Infill sheet for the back of a hall bench, with the look of narrow boards side by side.

- The opening is 362 mm wide and 956 mm high. All four sides have a slot 5.6 mm wide and 8 mm deep.
- The frame is white and goes together without glue. The sheet must not jam when it swells or when its paint is thick, and must not drop out.
- A sitter may lean on it: 200 N, spread over about 300 mm of height. The wall is 10 mm behind it at the closest.
- Damp coats hang in front.
- Two to a unit, so 12,000 a year, and the sheet must fit a carton 450 mm wide.

Real boards would mean many small pieces, so I cut V-grooves into one sheet of 5 mm MDF on the router, then size and paint it.

It measures 377 × 971 mm. That puts 7.5 mm into each slot and leaves 0.5 mm at every edge for swelling. The 5 mm thickness leaves 0.6 mm in the slot for paint.

Six grooves at 52 mm pitch suit the opening: the outer ones lie 51 mm from the frame, so the strips look equal. They run the full height, so the cutter needs no stops.

Each groove is 1.2 mm deep and leaves 3.8 mm. Leaning bends the sheet across the grooves: 200 × 362/8 = 9,050 N mm on 300 × 3.8²/6 = 722 mm³ is 12.5 MPa. The sheet would bow about 13 mm, so the wall helps if the unit stands close to it.

The model, in CadQuery:

```python
"""Long beadboard."""

import cadquery as cq

T = 16                              # painted MDF
CHEST_W = 970
SEAT_H = 414
INNER_W = CHEST_W - 2 * T
BEAD_T, LAP = 5, 7.5                # thickness, and lap behind the frame
GROOVE_PITCH, GROOVE_DEEP = 52, 1.2
BACK_GROOVES = 6
FRAME_Z = SEAT_H + 1
STILE_W, CENTRE_W = 62, 90
HOOK_RAIL = 90
LOWER_RAIL = 62
HOOK_RAIL_Z = 1478
RAIL_L = INNER_W - 2 * STILE_W
FIELD_W = (RAIL_L - CENTRE_W) / 2
LONG_FIELD = FRAME_Z + LOWER_RAIL, HOOK_RAIL_Z - HOOK_RAIL / 2
width = FIELD_W
height = LONG_FIELD[1] - LONG_FIELD[0]
grooves = BACK_GROOVES

panel = cq.Workplane("XY").box(
    width + 2 * LAP, height + 2 * LAP, BEAD_T, centered=(True, True, False)
)
groove_cutters = (
    cq.Workplane("XZ", origin=(0, 0, BEAD_T))
    .rarray(GROOVE_PITCH, 1, grooves, 1)
    .polygon(4, 2 * GROOVE_DEEP)
    .extrude(height, both=True)
)

result = panel.cut(groove_cutters)
```
